This is the right wall and door jamb of a gas-tight nitrogen cabinet. Datum: outer front corner at ground level; x inward, y rearward, z up (mm).
- Spans z 101 to 1,831. Front flanges of floor (below z 187) and roof (above z 1,751) butt on its front at x 46.4.
- Back sheet's rear face: y 648.8.
- Door gaskets press on the front at x 26.5 to 40.5.
- Three 7.3 kg doors: M5 hinge screws at x 9, 25 either side of hinge centres, which lie 147 above and below z 419, 969 and 1,519.
- Front: M5 screw at x 25, z 1,803; M8 socket at x 12, z 1,283.
- Wall, as y/z: M5 studs 155/1,323, 275/1,323, 275/1,403, 275/1,483; M14 ports 194/1,435, 220/1,435; 16 mm spigot 184/1,468.
- Shelf uprights welded inside bring 2.7 kN.
- Wiped with isopropanol; 400 a year.

Jamb, wall and rear lap have to seal, so I fold them from one sheet and have no seam at either corner. Passivated 304 stands bare under isopropanol; 1.2 mm is enough, because the uprights' load runs down in the plane of the wall. The blank is laser cut with all its holes and folded on the press brake.

The jamb is 50 mm wide. Its inner bend starts at 46.4 mm, so the gasket band up to 40.5 mm lies on flat metal. A 20 mm return stiffens the jamb against the doors' pull. It stops at z 187 and 1,751, and there the jamb is cut back to 46.4 mm for the flanges of floor and roof. At the rear a 23 mm lap gives the back sheet a face to be welded to.

Hinge holes are 5.5 mm. The ports get 14.3 mm and the spigot 16.3 mm, while the four stud holes are 5 mm for self-clinching studs.

The model, in FreeCAD:

```python
"""Right side. The origin is the brief's datum, but x runs outward here: the brief's x 9 is x -9."""

import FreeCAD as App
import Part
from FreeCAD import Vector

WALL = 1.2
WIDTH, DEPTH, TOP, BOTTOM = 1200, 650, 1831, 101
JAMB = 50
RETURN = 20
BACK_LAP = 23
CORNER_R = 3.6
FLOOR, OPENING, TIER = 187, 464, 550
FASCIA_H = 56
TIERS = [FLOOR + OPENING / 2 + k * TIER for k in range(3)]
HEAD = TIERS[2] + OPENING / 2
ESD_X, ESD_Z = 588, 1283  # wrist-strap sockets on the jambs
PORT_HOLE = 14.3
DOOR_X = 575.5
HINGE_X = -15.5
HINGE_YS = (-147, 147)
BRACKET_SCREW = 25
FASCIA_Z, FASCIA_POSTS = TOP - FASCIA_H / 2, (-575, 0, 575)
BOX_Y = 80
BOX_Z = 1243
OUTLETS = [(114, 192), (140, 192)]
BOX_STUDS, BOX_LOOM = [(75, 80), (195, 80), (195, 240), (195, 160)], (104, 225)  # the last stud earths the shell
BOSS_SPIGOT = 16
TO_FRONT = Vector(0, -1, 0)
TO_RIGHT = Vector(1, 0, 0)


def fillet_bends(shape, r, bends):
    """Round the upright edges that stand at the given x, y."""
    middles = [Vector(x, y, (TOP + BOTTOM) / 2) for x, y in bends]
    edges = [e for e in shape.Edges if any(e.CenterOfMass.distanceToPoint(m) < 0.01 for m in middles)]
    return shape.makeFillet(r, edges)


def holes(shape, d, places, axis, depth=12):
    return shape.cut([Part.makeCylinder(d / 2, depth, p - axis * (depth / 2), axis) for p in places])


def side():
    outer = [(-JAMB, 0), (0, 0), (0, DEPTH)]
    inner = [(-JAMB + WALL, WALL), (-WALL, WALL), (-WALL, DEPTH - WALL)]
    corners = [(-JAMB, RETURN), *outer, (-BACK_LAP, DEPTH)]
    corners += [(-BACK_LAP, DEPTH - WALL), *inner[::-1], (-JAMB + WALL, RETURN)]
    points = [Vector(x, y, BOTTOM) for x, y in corners]
    section = Part.Face(Part.makePolygon(points + points[:1]))
    panel = section.extrude(Vector(0, 0, TOP - BOTTOM))
    panel = fillet_bends(panel, CORNER_R, outer)
    panel = fillet_bends(panel, CORNER_R - WALL, inner)

    for z in (FLOOR - TIER, HEAD):  # the return ends at floor and header
        corner = Vector(-JAMB - CORNER_R, -1.5 * RETURN, z)
        panel = panel.cut(Part.makeBox(2 * CORNER_R, 3 * RETURN, TIER, corner))

    screws = [(DOOR_X - HINGE_X, z + y + k * BRACKET_SCREW) for z in TIERS for y in HINGE_YS for k in (-1, 1)]
    places = [Vector(x - WIDTH / 2, 0, z) for x, z in [*screws, (FASCIA_POSTS[2], FASCIA_Z)]]
    panel = holes(panel, 5.5, places, TO_FRONT)
    return holes(panel, 8.2, [Vector(ESD_X - WIDTH / 2, 0, ESD_Z)], TO_FRONT)


panel = side()
for d, places in ((PORT_HOLE, OUTLETS), (BOSS_SPIGOT + 0.3, [BOX_LOOM]), (5, BOX_STUDS)):
    panel = holes(panel, d, [Vector(0, BOX_Y + y, BOX_Z + z) for y, z in places], TO_RIGHT)

result = panel
Part.show(result)
```
